Nervous owners cut claws too short. We want a guard on the clipper that the claw's tip touches, so that no more than 4 mm comes off, and that a finger can turn aside.

Take heights from the cutting plane and distances from the pivot axis. The guard turns on the pivot's 5 mm shank. It lies on a blade's flat outer face at 2.5 mm, under an M5 nut 8 mm across flats, which pinches it with 50 N and can lift by no more than 0.01 mm. Claws up to 6 mm thick come through the opening about 23 mm out. The blade's face must not be scraped out there.

A claw may push on it with 10 N. It has to stay wherever it is put, meets wet fur and disinfectant, and must have no sharp edge. Yearly need: 200,000.

Stainless 301 strip, 0.91 mm thick, is springy and doesn't rust. A progressive die pierces, trims and steps it, and tumbling takes off the burrs.

The eye lies flat under the nut. About 10 mm out, a step lifts the rest by 1 mm, so the underside is 2.5 + 1 = 3.5 mm from the cutting plane and clear of the blade. The step slopes at only 20°, with bend radii of 3.7 mm, and begins well outside the nut.

The paddle is 10.4 mm wide and reaches 27 mm from the pivot, so it covers a 6 mm claw with room to spare. The waist is 7.8 mm wide. A 10 N push bends the paddle by about 10 x 18³ / (3 x 193,000 x 0.49) = 0.2 mm. It also overcomes the pinch, with 10 x 26.7 = 267 N mm against 50 x 4.7 = 235 N mm about the eye's rim, but the nut lifts by only 0.01 mm, which adds less than 0.1 mm at the paddle. That keeps the cut under 4 mm.

The nut's pinch is the only brake: 50 x 0.15 x 7 / 22 = 2.4 N at the paddle, light for a finger and enough to hold it.

The model, in CadQuery:

```python
"""Safety stop. The pivot is the Z axis; z = 0 is the blade's outer face, 2.5 mm above the cutting plane."""

from math import cos, radians, sin, tan
import cadquery as cq

STOP_T = 0.91
STOP_HOLE, EYE_R, WAIST, WAIST_Y, PADDLE_R, PADDLE_Y = 5.3, 4.7, 7.8, 11, 5.2, 21.9
STEP_Y, STEP_H, STEP_ANGLE, STEP_R = 10, 1, 20, 3.7  # lifts the paddle to 3.5 from the shear plane


def stop_plan():
    """The safety stop seen from above: eye, waist and paddle."""
    a, b = radians(7), radians(-10)  # where the eye ends and the paddle starts
    eye_x, eye_y = EYE_R * cos(a), EYE_R * sin(a)
    paddle_x, paddle_y = PADDLE_R * cos(b), PADDLE_Y + PADDLE_R * sin(b)
    return (
        cq.Workplane("XY", origin=(0, 0, -1))
        .moveTo(-eye_x, eye_y)
        .threePointArc((0, -EYE_R), (eye_x, eye_y))
        .spline(
            [(WAIST / 2, WAIST_Y), (paddle_x, paddle_y)],
            tangents=[(-sin(a), cos(a)), (-sin(b), cos(b))],
            includeCurrent=True,
        )
        .threePointArc((0, PADDLE_Y + PADDLE_R), (-paddle_x, paddle_y))
        .spline(
            [(-WAIST / 2, WAIST_Y), (-eye_x, eye_y)],
            tangents=[(-sin(b), -cos(b)), (-sin(a), -cos(a))],
            includeCurrent=True,
        )
        .close()
        .extrude(5)
    )


run = STEP_H / tan(radians(STEP_ANGLE)) / 2
shift = STOP_T / 2 * tan(radians(STEP_ANGLE / 2))  # keeps the sheet equally thick on the slope

# corners of the step, on the underside and on top
under_1, under_2 = (STEP_Y - run + shift, 0), (STEP_Y + run + shift, STEP_H)
top_1, top_2 = (STEP_Y - run - shift, STOP_T), (STEP_Y + run - shift, STEP_H + STOP_T)

stop = (
    cq.Workplane("YZ", origin=(-10, 0, 0))
    .polyline([(-10, 0), under_1, under_2, (30, STEP_H), (30, STEP_H + STOP_T), top_2, top_1, (-10, STOP_T)])
    .close()
    .extrude(20)
)
for (y, z), radius in (
    (under_1, STEP_R + STOP_T),
    (under_2, STEP_R),
    (top_1, STEP_R),
    (top_2, STEP_R + STOP_T),
):
    stop = stop.edges(cq.selectors.NearestToPointSelector((0, y, z))).fillet(radius)

stop = stop.intersect(stop_plan())
stop = stop.cut(cq.Workplane("XY", origin=(0, 0, -1)).circle(STOP_HOLE / 2).extrude(5))

result = stop
```
